Four M10 bolts run right through the frame of a spot welding gun and clamp the root of its arm. On each outer face, something must lie between the bolt heads or nuts and the aluminium side plate. Take the middle of the bolt pattern as zero: the bolts are at (±30, ±42), and the side plate has a 72 mm round window centred at (10, 0) that must stay open. The side plate ends at x = 64 and at z = 55. Each bolt is tightened to about 25 kN, and the nuts, 16 mm across flats, are loosened and tightened again whenever the welding tips are aligned. We need 400 a year, two for each gun.

Repeated tightening is the real demand here: a nut that turns under 25 kN scuffs aluminium. One steel plate gives all four bolts a replaceable face, and unlike loose washers it can't turn or get lost during alignment.

It is laser-cut from 4 mm S235 and zinc-plated; nothing needs machining. The outline is 105 × 102 mm with 4 mm corners, ending flush with the side plate's front edge. The 72 mm hole repeats the window. The bolt holes are 10.5 mm, closer than the usual 11, so more steel bears under each nut.

The window lies off centre, so the two bolts at x = 30 come closest to it. There 46.5 − 36 − 5.25 = 5.3 mm of steel remains between the holes, and an 18 mm washer still sits fully on the plate.

CAD program (build123d, mm):

```python
"""Square plate. The brief's zero, the middle of the bolt pattern, lies at x = 169, z = 348 here; the thickness runs along y."""

import math
from collections import namedtuple
from build123d import *

Y = Vector(0, 1, 0)
NEAR, FAR = -1, 1
SIDES = (NEAR, FAR)
CUT = Mode.SUBTRACT
FRAME_TOP = 403
ROOT_Z = 293
ROOT_MID = (ROOT_Z + FRAME_TOP) / 2
ROOT_BOLTS = [(x, ROOT_MID + s * 42) for x in (139, 199) for s in SIDES]
ROOT_WINDOW, ROOT_WINDOW_D = (179, ROOT_MID), 72
SQUARE_X, SQUARE_HALF, SQUARE_T = (128, 233), 51, 4
Stage = namedtuple("Stage", "tool d depth through pitch", defaults=(False, 0))


def drilled(d, depth, through=False):
    return (Stage("drill", d, depth, through),)


def drill(hole, way, spots):
    """Cuts a hole into the piece in hand at each spot, along way."""
    add([on(spot, way) * Solid.make_cylinder(stage.d / 2, stage.depth) for spot in spots for stage in hole], mode=CUT)


def on(point, way, x_dir=None):
    """The place at a point whose z axis lies along way."""
    return Plane(origin=point, z_dir=way, x_dir=x_dir).location


def at_y(y, points):
    return [(x, y, z) for x, z in points]


def box(across, up, radius=0):
    return [(across[0], up[0], radius), (across[1], up[0], radius), (across[1], up[1], radius), (across[0], up[1], radius)]


def bent_line(corners, closed=False):
    """Straights through a list of (point, radius), with an arc at each corner that has a radius."""
    spots, runs = [Vector(point) for point, radius in corners], []
    for k, spot in enumerate(spots):
        radius = corners[k][1]
        if radius:
            back, ahead = (spots[k - 1] - spot).normalized(), (spots[(k + 1) % len(spots)] - spot).normalized()
            half = math.radians(back.get_angle(ahead)) / 2
            crown = spot + (back + ahead).normalized() * (radius / math.sin(half) - radius)
            runs.append([spot + back * (radius / math.tan(half)), crown, spot + ahead * (radius / math.tan(half))])
        else:
            runs.append([spot])
    edges = []
    for run, following in zip(runs, runs[1:] + [runs[0] if closed else None]):
        if len(run) == 3:
            edges.append(Edge.make_three_point_arc(*run))
        if following and (following[0] - run[-1]).length > 1e-6:
            edges.append(Edge.make_line(run[-1], following[0]))
    return Wire(edges)


def rounded_line(points, closed=False):
    return bent_line([(p[:2], p[2] if len(p) > 2 else 0) for p in points], closed)


def side_view(points, y=0):
    return Plane.XZ.offset(-y) * Face(rounded_line(points, closed=True))


with BuildPart() as plate:
    extrude(side_view(box(SQUARE_X, (ROOT_MID - SQUARE_HALF, ROOT_MID + SQUARE_HALF), 4)), SQUARE_T, dir=Y)
    drill(drilled(ROOT_WINDOW_D, SQUARE_T, True), Y, at_y(0, [ROOT_WINDOW]))
    drill(drilled(10.5, SQUARE_T, True), Y, at_y(0, ROOT_BOLTS))

result = plate.part
```
